This lever enlarges a piezo stack's stroke about four times. It forms part of the stage's side face, which is the datum for depth; seen from outside, x runs left from the drive's middle toward this lever, y down.
- Behind it, at depth 3.8, a 0.3 mm hinge strip is clamped from x 6.3 to 28.7 against a heel piece. M2 screws from behind at (9.5, ±5), (15.7, 4.4), (25.5, ±5); 2 mm dowels at (14, -2), (19.5, -5).
- It turns about x 29.45, by 6.7 mrad at the stops.
- Blocked load: 90 N at x 5.55, balanced by the heel at x 18.7 to 21.7.
- Neighbouring block ends at x 4.8.
- A fixed anchor fills depth 1.8 to 3.8 beyond x 30.2. Its screw, head 4.5 mm, at x 33.6 stands up to depth 0.1, and must stay clear and reachable.
- A cover tab, 23 x 5 x 1 mm, centred on x 0, is fixed here by M1.6 at x 9, flush.
- Pocket: to x 40.3, 17.4 mm high. 100 a year.

Stiffness matters most, since any bending here is lost stroke. Steel is the choice, and 430 stainless needs no plating on its clamping face. The lever is milled, because both faces have steps.

The plate is 3.8 mm thick and 16.8 mm high. Beside the heel the blocked load gives at most 90 x 16.15 = 1450 N mm. Less a dowel hole, the plate alone carries that at about 40 MPa.

At the inner end the back is relieved by 0.3 mm up to x 6.3, so the strip's free span starts at a clean edge. The outer end thins to a 1.5 mm skin that reaches over the anchor with a 0.3 mm gap. At the stops its tip moves 10.55 x 0.0067 = 0.07 mm, so it never touches. A 6.2 mm hole in the skin gives access to the anchor's screw, and clears its head by 0.85 mm all round.

The tab lies in a recess 1 mm deep. The M2 holes from behind are blind and don't break the outer face, provided that their floors are milled flat: only 0.4 mm is left there, and the point of a 1.6 mm tap drill is 0.5 mm long.

The part in CadQuery (millimetres):

```python
"""Tab lever."""

import cadquery as cq

M1_6 = (1.6, 0.35, 1.25, 1.8)
M2 = (2, 0.4, 1.6, 2.4)
MOUTH = 0.3  # added to the dowel holes' diameter at their mouths
DOWEL_D = 2
INSERT_L = 80
INSERT_H = 16.8
INSERT_R = 2.7
PLATE_T, SKIN_T = 3.8, 1.5
BLOCK_W, SLIT = 9.6, 0.4
END_SCREW = 33.6
END_HOLE_D = 6.2
DIMPLE_X, DIMPLE_Y, DIMPLE_D = 38.3, 5, 1.2
TAB_L, TAB_W, TAB_R, TAB_T, TAB_SCREW, TAB_GAP = 23, 5, 1.5, 1, 9, 0.15
HINGE_L = 1.5
ANCHOR = 30.2
REBATE = 0.3
LEVER_IN, LEVER_OUT = BLOCK_W / 2 + HINGE_L, ANCHOR - HINGE_L
INNER_SCREWS, OUTER_SCREWS, LEVER_HOLE_DEPTH = [(9.5, -5), (9.5, 5), (15.7, 4.4)], [(25.5, -5), (25.5, 5)], 3.4
LEVER_SCREWS = INNER_SCREWS + OUTER_SCREWS
LEVER_DOWELS = [(14, -2), (19.5, -5)]
DOWEL_HOLE_DEPTH = 2.5
TIGHT_D = DOWEL_D


def mirrored(places):
    return [(x, -y) for x, y in places]


FACE = cq.Workplane("XY")
DIMPLES = [(DIMPLE_X, -DIMPLE_Y), (DIMPLE_X, DIMPLE_Y)]
TAB_SEAT = (TAB_L + 2 * TAB_GAP, TAB_W + 2 * TAB_GAP, TAB_R + TAB_GAP)


def back(depth):
    """The plane at that depth below the outer face, seen from behind; y is mirrored."""
    return cq.Workplane(cq.Plane(origin=(0, 0, -depth), xDir=(1, 0, 0), normal=(0, 0, -1)))


side_profile = [
    (BLOCK_W / 2 + SLIT, 0),
    (INSERT_L / 2, 0),
    (INSERT_L / 2, -SKIN_T),
    (LEVER_OUT, -SKIN_T),
    (LEVER_OUT, -PLATE_T),
    (LEVER_IN, -PLATE_T),
    (LEVER_IN, -PLATE_T + REBATE),
    (BLOCK_W / 2 + SLIT, -PLATE_T + REBATE),
]
piece = (
    cq.Workplane("XZ")
    .polyline(side_profile)
    .close()
    .extrude(INSERT_H / 2, both=True)
    .edges("|Z and >X")
    .fillet(INSERT_R)
)

# Lever screws and dowels, from behind
piece = (
    piece.copyWorkplane(back(PLATE_T))
    .pushPoints(mirrored(LEVER_SCREWS))
    .hole(M2[0], LEVER_HOLE_DEPTH)
)
piece = (
    piece.copyWorkplane(back(PLATE_T))
    .pushPoints(mirrored(LEVER_DOWELS))
    .cskHole(TIGHT_D, DOWEL_D + MOUTH, 90, DOWEL_HOLE_DEPTH)
)

# End screw and dimples, from the outer face
piece = piece.copyWorkplane(FACE).pushPoints([(END_SCREW, 0)]).hole(END_HOLE_D)
for x, y in DIMPLES:
    dimple = cq.Solid.makeCone(DIMPLE_D / 2, 0, DIMPLE_D / 2, cq.Vector(x, y, 0), cq.Vector(0, 0, -1))
    piece = piece.cut(cq.Workplane(obj=dimple))

# Seat and screw of the tab
seat_l, seat_w, seat_r = TAB_SEAT
seat = cq.Sketch().rect(seat_l, seat_w).vertices().fillet(seat_r)
piece = piece.cut(cq.Workplane("XY").placeSketch(seat).extrude(-TAB_T))
piece = piece.copyWorkplane(FACE).pushPoints([(TAB_SCREW, 0)]).hole(M1_6[0])

result = piece
```
